This panel closes one long side of a small rover's box body and keeps the box from leaning lengthwise. Positions are from the middle of the body's bottom edge.
- The body is 508 mm long and 297 mm high.
- Floor and deck are 8 mm plates with M3 threads in their edges, at −170, 0 and 170 along the body, 4 and 293 mm up.
- Each end wall has one M3 thread, at ±250 along and 148.5 up.
- A thin foil, 277 mm high from the bottom edge, is taped over the outside. It must lie flat and needs metal behind its edges.
- With the foil off, hands must reach battery and circuit boards while the panel stays on.
- Deck, roof and mast weigh about 10 kg; on a 25° slope they push 41 N lengthwise, shared by two sides.
- Dry, dusty use; two a year.

The panel has to brace the box yet leave it open to hands. A rim with two diagonals does both: three triangular openings give access, and the diagonals take the lengthwise push.

That push is small. Half of 41 N, turned into a diagonal at about 48°, is 31 N. On the narrowest strip, about 18 × 2.5 mm, that is 0.7 MPa.

The screws set the thickness. Their heads must be flush under the foil, and an M3 countersink is 1.7 mm deep. A 2.5 mm sheet of 6061-T6 leaves 0.8 mm under it.

The openings end 269 mm up, so the foil's top edge has 8 mm of metal to stick to. The rim is 16 mm wide at the ends and along the bottom. Corners are rounded by 10 mm.

The blank is laser-cut, and its eight holes are then countersunk in a jig.

The part in build123d (millimetres):

```python
"""Side panel. Flat: x along the body, y up, z outward. Two diagonals brace it."""

from build123d import *

CLEAR = {2: 2.4, 3: 3.4, 4: 4.5, 5: 5.5, 6: 6.6, 8: 9}
BODY_L = 508
BODY_H = 297
PLATE = 8
SIDE_T = 2.5
SIDE_SCREWS = (-170, 0, 170)
FOIL_H = 277
DOWN = (Align.CENTER, Align.CENTER, Align.MAX)
SIGNS = (-1, 1)


def outline(points, plane=Plane.XY):
    """A polygon; a third number rounds that corner."""
    with BuildSketch(plane) as sketch:
        Polygon(*[p[:2] for p in points], align=None)
        for p in points:
            if len(p) > 2:
                fillet(sketch.vertices().sort_by_distance((*p[:2], 0))[0], p[2])
    return sketch.sketch


def hole(d, depth):
    Cylinder(d / 2, depth, align=DOWN, mode=Mode.SUBTRACT)


def sunk(m, depth, below=0):
    """A clearance hole, countersunk for ISO 10642; the head lies so far below the face."""
    hole(CLEAR[m], depth)
    rim = 1.12 * m + 2 * below
    with Locations((0, 0, below)):
        Cone(CLEAR[m] / 2, rim, rim - CLEAR[m] / 2, align=DOWN, mode=Mode.SUBTRACT)


SIDE_HOLES = [(u, v, SIDE_T) for u in SIDE_SCREWS for v in (PLATE / 2, BODY_H - PLATE / 2)] + [(i * (BODY_L - PLATE) / 2, BODY_H / 2, SIDE_T) for i in SIGNS]

low, high, end = 16, FOIL_H - 8, BODY_L / 2 - 16
with BuildPart() as panel:
    Box(BODY_L, BODY_H, SIDE_T, align=(Align.CENTER, Align.MIN, Align.MIN))
    for i in SIGNS:
        extrude(outline([(i * 24, low, 10), (i * end, low, 10), (i * end, high - 14, 10)]), SIDE_T, dir=(0, 0, 1), mode=Mode.SUBTRACT)
    extrude(outline([(0, low + 8, 10), (end - 12, high, 10), (12 - end, high, 10)]), SIDE_T, mode=Mode.SUBTRACT)
    with Locations(*SIDE_HOLES):
        sunk(3, SIDE_T)

result = panel.part
```
